60,000 times a year, a terminal needs a part that an M2.5 screw draws upwards to squeeze a bare wire of 0.5 to 4 mm² against a fixed bar. The bar is 3 mm wide and 1.2 mm thick; from its underside and the upright screw's axis, the wire arrives through an opening 3.6 mm wide that reaches 4 mm down. The clamp must open that far and close fully, and when it is closed no wire may slip in underneath. Guide walls stand 3.15 mm before and behind the axis, with a recess to 4.9 mm on the wire's side below the bar. There is room for 5.8 mm of width, 9.6 mm below the bar's underside and 7.9 mm above. Tightening gives 1,100 N.

The part has to surround both bar and wire, with a thread above and a floor below. I fold it from 1 mm DC01 strip, 6 mm long, so the guide walls stop it turning. Inside it is 3.6 mm wide and 5.2 mm high, which is the bar's thickness plus 4 mm of opening.

One sheet is too thin for a thread, so the strip's two ends lap over each other and are tapped together, giving 2 mm of thread.

The floor spans 4.6 mm between the walls' middles. A wire in its centre would bend it with 1,100 x 4.6 / 4 = 1,265 N mm if its ends were free to tilt. The walls, of the same strip and on average 6.8 mm high, hold them only in part and take off 1,100 x 4.6² / 8 / (4.6 + 6.8) = 255 N mm. The floor then sees 1,010 / 1.0 = 1,010 MPa, more than soft strip can take, so the cage is case hardened, then zinc plated.

An apron, 4.6 mm wide, hangs from the floor on the wire's side to 4.3 mm below its upper face. With the clamp closed it covers the opening.

The model, in OpenSCAD:

```openscad
// Clamp cage. A folded strip, tapped through its two lapped ends. Origin on the floor that lifts the wire.

$fn = 96;
eps = 0.01;

FIT = 0.2;
SCREW_D = 2.5;
SCREW_L = 8;
CAGE_W = 5.6;
CAGE_L = 6;
CAGE_T = 1;
CAGE_R = 0.5;
FLAP_X = 1.65;
// covers the throat under the rising floor
APRON_W = 4.6;
APRON_H = 4.3;
APRON_NECK = 2.5;
STROKE = 4;
BAR_T = 1.2;
CAGE_H = STROKE + BAR_T;
_wall = (CAGE_W - CAGE_T) / 2;
_floor = -CAGE_T / 2;
_flap = CAGE_H + CAGE_T / 2;
_apron = (CAGE_L + CAGE_T) / 2 + CAGE_R;
_roof = _flap + CAGE_T + FIT;
CAGE_LINE = [
    [FLAP_X, _flap], [-_wall, _flap], [-_wall, _floor],
    [_wall, _floor], [_wall, _roof], [-CAGE_W / 2, _roof]
];

function unit(v) = v / norm(v);
function left(v) = [-v[1], v[0]];

// One side of the strip, at distance s to the left of its middle line; r is the middle radius of the square bends.
function strip_side(line, s, r) =
    let (n = len(line) - 1)
    concat(
        [line[0] + s * left(unit(line[1] - line[0]))],
        [for (i = [1 : n - 1])
            let (
                u = unit(line[i] - line[i - 1]),
                v = unit(line[i + 1] - line[i]),
                centre = line[i] + r * (v - u),
                side_r = r - s * sign(cross(u, v))
            )
            for (a = [0 : 360 / $fn : 90])
                centre + side_r * (sin(a) * u - cos(a) * v)],
        [line[n] + s * left(unit(line[n] - line[n - 1]))]
    );

// Section of a strip that is bent along its middle line.
module strip_section(line, thickness, radius) {
    a = strip_side(line, thickness / 2, radius + thickness / 2);
    b = strip_side(line, -thickness / 2, radius + thickness / 2);
    polygon(concat(a, [for (i = [len(b) - 1 : -1 : 0]) b[i]]));
}

module cage() {
    difference() {
        union() {
            rotate([90, 0, 0])
                linear_extrude(height = CAGE_L, center = true)
                    strip_section(CAGE_LINE, CAGE_T, CAGE_R);
            rotate([90, 0, 90])
                linear_extrude(height = APRON_NECK, center = true)
                    strip_section([[0, _floor], [_apron, _floor], [_apron, -APRON_H]], CAGE_T, CAGE_R);
            translate([-APRON_W / 2, _apron - CAGE_T / 2, -APRON_H])
                cube([APRON_W, CAGE_T, APRON_H - CAGE_T - CAGE_R - FIT]);
        }
        translate([0, 0, CAGE_H - eps])
            cylinder(d = SCREW_D, h = SCREW_L + eps);
    }
}

cage();
```
